The front castor of a 350 kg cleaning machine hangs under the floor of a welded steel tub, but the tub's side walls only start behind it. Design the member, one each side, that stiffens the floor there.

Measure rearward from the nose plate's back face and down from the floor's underside. The floor is 3 mm thick, and battery drawers slide on it, so nothing may stand out of its top. The nose plate has a lip at 132 mm down, 24 mm long, with a rounded inside corner. A cross web, 70 mm deep, meets your part at 95 mm. The tub's walls start at 82 mm. The castor touches the floor anywhere from 24 to 96 mm; your share is 1,050 N.

On one side a laser scanner bolts on with two M6 screws, at 22 and 52 mm, 70 mm down, and cables cross at 37 mm, 22 mm down, in a grommet for a 20 mm hole. A motor rises to 38 mm below the floor between 157 and 271 mm. 2,000 a year.

Everything round it is welded steel, so this is a flat 4 mm S235 plate on edge, laser cut and welded to floor, nose plate and web. Two tabs stand in slots in the floor and locate it.

It is deep in front, where it reaches down to the nose plate's lip, with its corner trimmed 5 mm to clear the bend. At the walls' front edge it is still 88 mm deep. With the castor's contact 58 mm ahead of that, the stress is 1,050 × 58/5,220 = 12 MPa. Behind it the floor hands the load to the walls, so the tail can be shallow. It is 32 mm deep, which leaves 6 mm over the motor.

Both sides use the same blank with the scanner and cable holes. Cutting them costs little, and one part number can't be mixed up.

The part in CadQuery (millimetres):

```python
"""Gusset, in the machine's coordinates: y runs rearward, z up. The nose plate's back face is at y = -572, the floor's underside at z = 270."""

import cadquery as cq

FRAME_T, NOSE_PLATE_Y = 3, -575
FLOOR_Z = 270
TUB_Y = NOSE_PLATE_Y + FRAME_T
PLATE_X = 195
PLATE_T = 4
GUSSET_END = -290
TENON = (20, 2.5)
TENONS = (-545, -320)
GUARD_Z = 135
SCANNER_Y = -568  # the front left one bolts to this part
SCANNER_FEET = [(18, 200), (48, 200)]
SCANNER_SCREWS = [(SCANNER_Y + y, z) for y, z in SCANNER_FEET]
GUSSET_WAY = (-535, 248)
GROMMET_WALL = 2
FRAME_GROMMET = 16

y, z, tail = TUB_Y, GUARD_Z + FRAME_T, FLOOR_Z - 32
shape = [
    (y, FLOOR_Z),
    (y, z + 5),
    (y + 5, z),
    (-540, z),
    (-425, tail),
    (GUSSET_END - 30, tail),
    (GUSSET_END, FLOOR_Z - 10),
    (GUSSET_END, FLOOR_Z),
]

# A flat cut piece with its holes.
piece = cq.Workplane("YZ", origin=(PLATE_X, 0, 0)).polyline(shape).close().extrude(PLATE_T)
for (u, v), radius in [((-540, z), 5), ((-425, tail), 30), ((GUSSET_END - 30, tail), 20)]:
    corner = cq.selectors.NearestToPointSelector((PLATE_X + PLATE_T / 2, u, v))
    piece = piece.edges("|X").edges(corner).fillet(radius)

result = (
    piece
    # The tabs on the plate's upper edge
    .pushPoints([(u, FLOOR_Z) for u in TENONS])
    .rect(TENON[0], 2 * TENON[1])
    .extrude(PLATE_T)
    .pushPoints(SCANNER_SCREWS)
    .circle(6.6 / 2)
    .cutBlind(PLATE_T)
    .pushPoints([GUSSET_WAY])
    .circle(FRAME_GROMMET / 2 + GROMMET_WALL)
    .cutBlind(PLATE_T)
)
```
